This piece passes the suspension springs' force into a trailing wheel arm. The arm is an upright steel blade, 9.5 mm thick, that ends 62 mm behind the wheel axis, where it is 28 mm tall. All positions are along the blade's centre plane, behind the axis and at its height. A coil spring stands on a 44 mm seat at 88 mm, held by an M10 screw from below, and presses down with up to 160 N. A polyurethane spring, 36 mm across, presses down at 134 mm with 1.1 kN at full bump. At full droop the underside at 134 mm lands on a 20 mm rubber buffer. The piece works in road spray under the robot. Two go in each robot, 24 a year.

Both springs need a level face, while the blade is upright, so I set a flat plate across the blade's end. It is 9.5 mm mild steel, laser cut and welded to the arm.

A slot 9.7 mm wide and 16 mm deep lets the plate straddle the blade. The slot sets its place along and across the blade, but not its height, as the plate can still slide up and down the blade's end. So a jig must hold it level for welding, with the middle of its thickness at the height of the wheel axis. The weld runs along both sides.

The plate is 40 mm wide and ends 20 mm behind the polyurethane spring's centre, leaving 2 mm round that spring. The rear corners are rounded to 16 mm and still cover it. An 11 mm hole takes the M10 screw of the coil's seat.

The worst section is the slot's end. There the moment is 1,100 × 72 + 160 × 26 = 83,400 Nmm, on two prongs with 30.3 × 9.53²/6 = 458 mm³. That gives 182 MPa, under the 235 MPa yield, without counting the blade between them.

CAD program (build123d, mm):

```python
"""Arm tail. Carries the coil's seat, and bears on the ride spring."""

import math
from build123d import *

FAR = 500  # length of a through cut


def plan_outline(half):
    """A plan from the corners of its left half."""
    return [*half, *[(p[0], -p[1], *p[2:]) for p in reversed(half)]]


T95 = 9.53
CLEAR = {3: 3.4, 3.5: 4.2, 4: 4.5, 5: 5.5, 6: 6.6, 8: 9, 10: 11}
ARM_TAIL_X = -62
SPRING_X = -88
RIDE_D = 36
BUFFER_X = -134


def outline(corners, grow=0):
    """A sketch through corners (u, v) or (u, v, radius), grown or shrunk all round."""
    points, turns = [Vector(corner[:2]) for corner in corners], []
    for before, point, after, corner in zip(points[-1:] + points, points, points[1:] + points, corners):
        a, b = (before - point).normalized(), (after - point).normalized()
        half, radius = math.radians(a.get_angle(b)) / 2, sum(corner[2:])
        turns.append([point + a * (radius / math.tan(half)), point + (a + b).normalized() * (radius / math.sin(half) - radius), point + b * (radius / math.tan(half))] if radius else [point])
    edges = [Edge.make_line(a[-1], b[0]) for a, b in zip(turns, turns[1:] + turns)] + [Edge.make_three_point_arc(*turn) for turn in turns if len(turn) == 3]
    with BuildSketch() as sketch:
        make_face(edges)
        if grow:
            offset(amount=grow, kind=Kind.INTERSECTION)
    return sketch.sketch


def discs(holes):
    """A sketch of round holes (u, v, diameter)."""
    with BuildSketch() as sketch:
        for u, v, d in holes:
            with Locations((u, v)):
                Circle(d / 2)
    return sketch.sketch


def block(x, y, z, mode=Mode.ADD):
    """A box between limits."""
    with Locations((x[0], y[0], z[0])):
        Box(x[1] - x[0], y[1] - y[0], z[1] - z[0], align=Align.MIN, mode=mode)


def pad(sketch, start, end, plane=Plane.XY, mode=Mode.ADD):
    """A sketch extruded between two levels over a plane."""
    extrude(plane.offset(start) * sketch, amount=end - start, dir=plane.z_dir, mode=mode)


def boss(d, start, end, plane=Plane.XY, at=((0, 0),), mode=Mode.ADD):
    """Cylinders between two levels over a plane."""
    pad(discs([(u, v, d) for u, v in at]), start, end, plane, mode)


def bore(d, start=-FAR, end=FAR, plane=Plane.XY, at=((0, 0),)):
    """Holes between two levels over a plane."""
    boss(d, start, end, plane, at, Mode.SUBTRACT)


half = RIDE_D / 2 + 2
with BuildPart() as part:
    pad(outline(plan_outline([(-46, half, 3), (BUFFER_X - half, half, 16)])), -T95 / 2, T95 / 2)
    block((ARM_TAIL_X, 0), (-T95 / 2 - 0.1, T95 / 2 + 0.1), (-T95, T95), Mode.SUBTRACT)
    bore(CLEAR[10], at=[(SPRING_X, 0)])

result = part.part
```
